A stepper motor drives a vertical belt inside a robot's tower. This part holds the motor off the tower's back plate. Datum: motor axis and front face of the back plate.

- Motor: 42 mm square, M3 threads on a 31 mm square, 22 mm pilot 2 mm high. Its face must be 20 mm from the plate, shaft toward the plate.
- Pulley 16 mm across; the belt loop, 15 mm wide, leaves downward.
- The motor must shift 1.2 mm up and down to set the belt. Its screws come through 5.4 mm holes in the plate.
- The tower's lid lies 24 mm above the axis and needs two M3 threads, 8 mm either side of it and 10 mm from the plate.
- Room for the part, between plate and motor: 20.7 mm to the right, 23 mm to the left, 22 mm below. The tower's side lip, at the right, ends 19 mm from the plate, so the motor passes in front of it.
- Belt pull: 60 N down.
- 200 a year.

Four loose spacers would hold the distance, but the lid needs threads too, and one block gives both. It is 20 mm thick, 39 mm wide and 45 mm high, and its top is the lid's seat.

A 22.2 mm throat, open at the bottom, lets the belt out and guides the motor's pilot at both sides, so in the block the motor can only move up and down, or turn a little about its own axis, which does not disturb the belt. The block itself is loose on the plate until the screws are tight, since both have 5.4 mm holes. While they are tightened, its top is held level with the plate's top edge, and its right side 1.2 mm off the tower's lip. The throat's round end lies 1.2 mm higher than the pilot needs at mid position, and the four screw holes are 5.4 mm, which gives the full shift.

The legs beside the throat are 8.4 mm wide, so only 1.3 mm of metal remains outside the holes. That is enough, since the screws merely press the legs together between motor and plate.

The lid's threads are blind and end above the throat. At this number it is milled from 6061 in two set-ups.

The model, in FreeCAD:

```python
"""Z motor mount. z is up; the motor's axis runs along y at x = 6.5, z = 397, and the plate's front face is y = -9, with the motor toward -y."""

import FreeCAD as App
import Part
from FreeCAD import Vector


def about(middle, width):
    return middle - width / 2, middle + width / 2


def grid(us, vs):
    return tuple((u, v) for u in us for v in vs)


PLATE = 3.04
PITCH = {2.5: 0.45, 3: 0.5, 4: 0.7, 5: 0.8, 6: 1, 8: 1.25, 10: 1.5, 12: 1.5, 20: 1.5}
X, Y, Z = Vector(1, 0, 0), Vector(0, 1, 0), Vector(0, 0, 1)
MOTOR_SIDE = 42
MOTOR_PILOT = 22
MOTOR_HOLES = grid(about(0, 31), about(0, 31))
BELT_PLANE = 14
TOWER_Z = (-20, 421)
SPINE_FACE = -9
Z_TENSION = 1.2  # the Z motor shifts so far each way to set its belt
Z_BELT_X = 6.5
Z_MOTOR = 397
Z_BELT_Y = SPINE_FACE - 6
Z_MOTOR_Y = Z_BELT_Y - BELT_PLANE


def block(xs, ys, zs, radius):
    """A box with its edges along y rounded."""
    box = Part.makeBox(xs[1] - xs[0], ys[1] - ys[0], zs[1] - zs[0], Vector(xs[0], ys[0], zs[0]))
    edges = [e for e in box.Edges if e.BoundBox.YLength > (ys[1] - ys[0]) / 2 and e.BoundBox.XLength < 0.01 and e.BoundBox.ZLength < 0.01]
    return box.makeFillet(radius, edges)


def tapped_hole(d, depth):
    """A blind tapped hole below z = 0: thread, tap drill and drill point."""
    core, floor = (d - PITCH[d]) / 2, depth + 2 * PITCH[d]
    thread = Part.makeCylinder(d / 2, depth, Vector(0, 0, -depth))
    drill = Part.makeCylinder(core, floor - depth, Vector(0, 0, -floor))
    point = Part.makeCone(0, core, 0.6 * core, Vector(0, 0, -floor - 0.6 * core))
    return thread.fuse(drill).fuse(point)


TOWER_CAP_SCREWS = grid(about(Z_BELT_X, 16), [-19])

ys, foot, throat = (Z_MOTOR_Y, SPINE_FACE), Z_MOTOR - MOTOR_SIDE / 2, MOTOR_PILOT + 0.2
depth = ys[1] - ys[0]
mount = block(about(Z_BELT_X, 39), ys, (foot, TOWER_Z[1]), 2)

# Throat for the motor's pilot, open at the foot
left, right = about(Z_BELT_X, throat)
crown = Z_MOTOR + Z_TENSION
a, b = Vector(left, ys[0], crown), Vector(right, ys[0], crown)
c, d = Vector(right, ys[0], foot - 5), Vector(left, ys[0], foot - 5)
slot = Part.Wire([
    Part.Arc(a, Vector(Z_BELT_X, ys[0], crown + throat / 2), b).toShape(),
    Part.LineSegment(b, c).toShape(),
    Part.LineSegment(c, d).toShape(),
    Part.LineSegment(d, a).toShape(),
])
mount = mount.cut(Part.Face(slot).extrude(Y * depth))

# Motor screw holes, with room to set the belt
for u, v in MOTOR_HOLES:
    start = Vector(Z_BELT_X + u, ys[0] - 1, Z_MOTOR + v)
    mount = mount.cut(Part.makeCylinder((3 + 2 * Z_TENSION) / 2, depth + 2, start, Y))

# Tapped holes for the tower cap's M3x8 screws, whose heads bear on top of the cap
for x, y in TOWER_CAP_SCREWS:
    hole = tapped_hole(3, 8 + 1.5 * PITCH[3])
    mount = mount.cut(hole.translated(Vector(x, y, TOWER_Z[1] + PLATE)))

result = mount.removeSplitter()
Part.show(result)
```
